A disposable tray holds 96 DNA samples in a thermal cycler's block. Heights are from the well tips, positions from the plate's centre.

- Wells: 8 × 12 at 9 mm pitch; tops at 20.6 mm
- Block pockets: 17° cones (included); wells 6.0 mm across at 11 mm; block face at 12.3 mm or lower
- Closures: film, or caps needing a 5.2 to 5.6 mm bore for 3 mm below a lead-in up to 1 mm deep
- Nest: 128 × 86 mm
- Gripper pads: 20 × 5 mm, mid-length on the long sides; finger places on all sides
- Lid: 300 N over all wells at 105 °C; one cap: 30 N, at room temperature
- Heating delay through the wall: at most 1 s
- Contact: water, ethanol; one autoclaving at 121 °C
- Ten stacked: at most 130 mm
- Way round: felt at well A12 (x 49.5, y 31.5)
- Mass: at most 23 g
- Quantity: 3,000,000 a year

Heat sets the wall and the block sets the skirt. Polypropylene bears the lid and the autoclave, and injection moulding forms all 96 wells in one shot. A 0.25 mm cone delays heat by about 0.6 s. The necks thicken upward to 0.5 mm, so the 1 mm deck can feed them.

The skirt's foot stops at 12.6 mm, just above the highest block face. That still leaves 5.6 mm of flat above the stiffening lip for the pads. Six shallow recesses take fingers, and a 5 mm cut marks A12.

Rims stand 0.8 mm proud with a 0.32 mm flat ring, so film pressure gathers there. The bore is 5.5 mm with 0.5° of draft, under a 0.8 mm lead-in. Cones rest in the mouths below at 10.5 mm pitch, making ten plates 115 mm high.

Ejectors push on 77 sunken marks between the wells, clear of the rims.

The model, in build123d:

```python
"""Plate."""

from math import cos, radians, sin, tan
from build123d import *

COLUMNS, ROWS, PITCH = 12, 8, 9
HEIGHT = 20.6  # standard profile, well tips to rim tops
LENGTH, WIDTH = 124.5, 84.1  # over the lip the plate has the ANSI/SLAS 1 width, 85.48, but is shorter than that footprint
WALL = 1  # deck and skirt
CORNER_R, EDGE_R = 1.5, 0.3
CUT_CORNER = 5  # at A12: shows the right way round
MARK_D, MARK_DEPTH = 3, 0.1  # ejector marks, one between each four wells
SKIRT_H, DRAFT = 7.2, 1.5  # the foot clears a flat block with pockets up to 6.4 wide
LIP_H, LIP_OUT, LIP_R = 1.3, 0.5, 0.2
SIDE_RECESS, SIDE_RECESS_X, END_RECESS = 25, 26, 30
RECESS_DEPTH, RECESS_ANGLE, BLEND_R = 1.1, 30, 2.5
RIM_D, RIM_H, RIM_DRAFT = 7, 0.8, 2
RIM_EDGE = 0.15
BORE_D = 5.5
BORE_DRAFT = 0.5
MOUTH_D, LEAD_IN = 6, 0.8  # stacked plates rest cone in mouth, 10.5 apart, with their skirts clear
SHOULDER_D, CONE_H, CONE_ANGLE = 6, 11, 17
NECK_DRAFT, ROOT = 2, 0.3  # the root is a chamfer under the deck
CONE_WALL = 0.25
DECK_Z = HEIGHT - RIM_H
UNDER_Z = DECK_Z - WALL
FOOT_Z = DECK_Z - SKIRT_H


def slope(angle):
    return tan(radians(angle))


def plan(z, out=0):
    """The skirt's outline at height z, moved outward by out."""
    with BuildSketch() as deck:
        Rectangle(LENGTH, WIDTH)
        chamfer(deck.vertices().group_by(Axis.X)[-1].sort_by(Axis.Y)[-1], CUT_CORNER)
        for turn in (0, 180):
            with Locations(Rot(Z=turn)):
                with Locations((-SIDE_RECESS_X, -WIDTH / 2), (SIDE_RECESS_X, -WIDTH / 2)):
                    Trapezoid(SIDE_RECESS, RECESS_DEPTH, RECESS_ANGLE, align=(Align.CENTER, Align.MIN), mode=Mode.SUBTRACT)
                with Locations(Pos(LENGTH / 2, 0) * Rot(Z=90)):
                    Trapezoid(END_RECESS, RECESS_DEPTH, RECESS_ANGLE, align=(Align.CENTER, Align.MIN), mode=Mode.SUBTRACT)
        fillet(deck.vertices().sort_by_distance((0, 0, 0))[:-3], BLEND_R)  # recesses and cut corner
        fillet(deck.vertices().sort_by_distance((0, 0, 0))[-3:], CORNER_R)  # the three square corners
        offset(amount=out + (DECK_Z - z) * slope(DRAFT))
    return Pos(Z=z) * deck.face()


def tray():
    """Foot lip, skirt and deck with its ejector marks, before they are cored out."""
    with BuildPart() as body:
        extrude(plan(FOOT_Z, LIP_OUT), LIP_H, taper=DRAFT)
        fillet(body.edges().group_by(Axis.Z)[-1], LIP_R)
        extrude(plan(FOOT_Z + LIP_H), SKIRT_H - LIP_H, taper=DRAFT)
        fillet(body.edges().group_by(Axis.Z)[-1], EDGE_R)
        with BuildSketch(Plane.XY.offset(DECK_Z)):
            with GridLocations(PITCH, PITCH, COLUMNS - 1, ROWS - 1):
                Circle(MARK_D / 2)
        extrude(amount=-MARK_DEPTH, mode=Mode.SUBTRACT)
    return body.part


def tray_hollow():
    """The room under the deck."""
    with BuildPart() as room:
        extrude(plan(FOOT_Z, -WALL), SKIRT_H - WALL, taper=DRAFT)
        fillet(room.edges().group_by(Axis.Z)[-1], EDGE_R)
        extrude(plan(FOOT_Z, LIP_OUT - WALL), LIP_H - WALL, taper=DRAFT)  # step that keeps the lip's wall even
    return room.part


def cone_r(z, inset=0):
    """Radius of the well's cone at height z, inset from its outside."""
    return SHOULDER_D / 2 - (CONE_H - z) * slope(CONE_ANGLE / 2) - inset / cos(radians(CONE_ANGLE / 2))


def round_tip(inset=0):
    """Draws the arc that closes the cone, inset from its outside, and gives the point where it meets the cone."""
    half = radians(CONE_ANGLE / 2)
    r = cone_r(0) * cos(half) / (1 - sin(half))
    return CenterArc((0, r), r - inset, -90, 90 - CONE_ANGLE / 2) @ 1


def well():
    """One well from outside: tip, cone, neck, its flared root under the deck, and rim."""
    neck_z = UNDER_Z - ROOT
    neck_r = SHOULDER_D / 2 + (neck_z - CONE_H) * slope(NECK_DRAFT)
    edge = (RIM_D / 2 - RIM_H * slope(RIM_DRAFT), HEIGHT)
    with BuildPart() as body:
        with BuildSketch(Plane.XZ) as profile:
            with BuildLine():
                Polyline(round_tip(), (SHOULDER_D / 2, CONE_H), (neck_r, neck_z), (neck_r + ROOT, UNDER_Z), (RIM_D / 2, DECK_Z),
                         edge, (0, HEIGHT), (0, 0))
            make_face()
            chamfer(profile.vertices().sort_by_distance(edge)[0], RIM_EDGE)
        revolve(axis=Axis.Z)
    return body.part


def well_bore():
    """The room in one well: lead-in, cap seat, cone and round floor."""
    seat_z = HEIGHT - LEAD_IN
    knee_z = (BORE_D / 2 - seat_z * slope(BORE_DRAFT) - cone_r(0, CONE_WALL)) / (slope(CONE_ANGLE / 2) - slope(BORE_DRAFT))
    with BuildPart() as room:
        with BuildSketch(Plane.XZ):
            with BuildLine():
                Polyline(round_tip(CONE_WALL), (cone_r(knee_z, CONE_WALL), knee_z), (BORE_D / 2, seat_z),
                         (MOUTH_D / 2, HEIGHT), (0, HEIGHT), (0, CONE_WALL))
            make_face()
        revolve(axis=Axis.Z)
    return room.part


with BuildPart() as plate:
    add(tray())
    add(tray_hollow(), mode=Mode.SUBTRACT)
    with GridLocations(PITCH, PITCH, COLUMNS, ROWS):
        add(well())
        add(well_bore(), mode=Mode.SUBTRACT)

result = plate.part
```
